This lever feels when a robot vacuum's bumper is pushed in, and a spring on it pushes the bumper out again. Two sit in each robot, on pivots that mirror each other about the centre plane, so the year's need is 200,000.

All sizes start from the pivot, an upright post 5.1 mm across with 8.3 mm of usable height:
- The bumper's inner face lies 15 mm ahead, at a point 38 mm outboard. It moves 4 mm rearward.
- The spring is 6 mm outside and 5 mm inside. It acts 20 mm outboard, and its far seat is 20 mm behind the pivot. It needs 18 mm of length at rest, where it pushes with 2.9 N, rising to 3.8 N.
- A light barrier with a 5.4 mm slot has its beam 33 mm outboard and 15 mm behind. The beam must be cut at half the bumper's travel.

The lever works dry, in household dust.

Acetal slides on the post and on the bumper without grease, so one moulding is bearing, lever and feeler together.

The arm is 8 mm high and symmetrical about its middle plane. Turned over, it fits the other side, so one mould serves both hands. The mould parts in that plane.

A bar 4 mm wide runs 38 mm outboard from a 9 mm hub with a 5.25 mm bore. At its end a finger, rounded to a radius of 2 mm, reaches forward to the bumper. At full travel the tip carries 3.8 × 20/38 = 2 N. That bends the bar at the spring with 36 N mm, or under 2 MPa.

A 4.2 mm peg centres the spring, which seats on the bar's rear face.

The flag is 1.6 mm thick and ends 13.2 mm behind the pivot. It is 1.8 mm short of the beam, which equals 2.1 mm at the tip, half the bumper's travel.

The part in FreeCAD (millimetres):

```python
"""Bumper arm."""

import math
import FreeCAD as App
import Part
from FreeCAD import Vector

DRAFT = 1
BUMPER_INSIDE = 169.3
FEELER_X = 14
FEELER_Y = -146
FEELER_H = 8
FEELER_TIP = 52
FEELER_SPRING_X = 34
FLAG_X = 47

reach, h = FEELER_TIP - FEELER_X, FEELER_H / 2
tip = (reach, -math.sqrt((BUMPER_INSIDE - 2.2) ** 2 - FEELER_TIP ** 2) - FEELER_Y)
inset = h * math.tan(math.radians(DRAFT))


def rect(x0, x1, y0, y1, z):
    return Part.makePolygon([Vector(x0, y0, z), Vector(x1, y0, z), Vector(x1, y1, z), Vector(x0, y1, z), Vector(x0, y0, z)])


def drafted(x0, x1, y0, y1, dx=inset, dy=inset):
    """A rectangle raised from z = 0 to h, narrowing by dx and dy on each side."""
    return Part.makeLoft([rect(x0, x1, y0, y1, 0), rect(x0 + dx, x1 - dx, y0 + dy, y1 - dy, h)], True, True)


def slot(a, b, width):
    """A drafted slot running down along y from a to b."""
    r = width / 2
    start, end = Vector(a[0], a[1], 0), Vector(b[0], b[1], 0)
    upper_end = Part.makeCone(r, r - inset, h, start, Vector(0, 0, 1), 180)
    lower_end = Part.makeCone(r, r - inset, h, end, Vector(0, 0, 1), 180)
    lower_end.rotate(end, Vector(0, 0, 1), 180)
    middle = drafted(a[0] - r, a[0] + r, b[1], a[1], dy=0)
    return middle.multiFuse([upper_end, lower_end]).removeSplitter()


hub = Part.makeCone(9 / 2, 9 / 2 - inset, h)
beam = drafted(0, reach, -2, 2)
feeler = slot((reach, 0), tip, 4)
flag = drafted(FLAG_X - FEELER_X - 0.8, FLAG_X - FEELER_X + 0.8, 0, 13.2)  # the flag cuts the beam at half the travel
half = hub.multiFuse([beam, feeler, flag]).removeSplitter()

arm = half.fuse(half.mirror(Vector(0, 0, 0), Vector(0, 0, 1))).removeSplitter()
peg = Part.makeCylinder(4.2 / 2, 5, Vector(FEELER_SPRING_X - FEELER_X, 0, 0), Vector(0, 1, 0))  # the spring's peg
arm = arm.fuse(peg).removeSplitter()
arm = arm.cut(Part.makeCylinder(5.25 / 2, 2 * h, Vector(0, 0, -h)))

result = arm.removeSplitter()
Part.show(result)
```
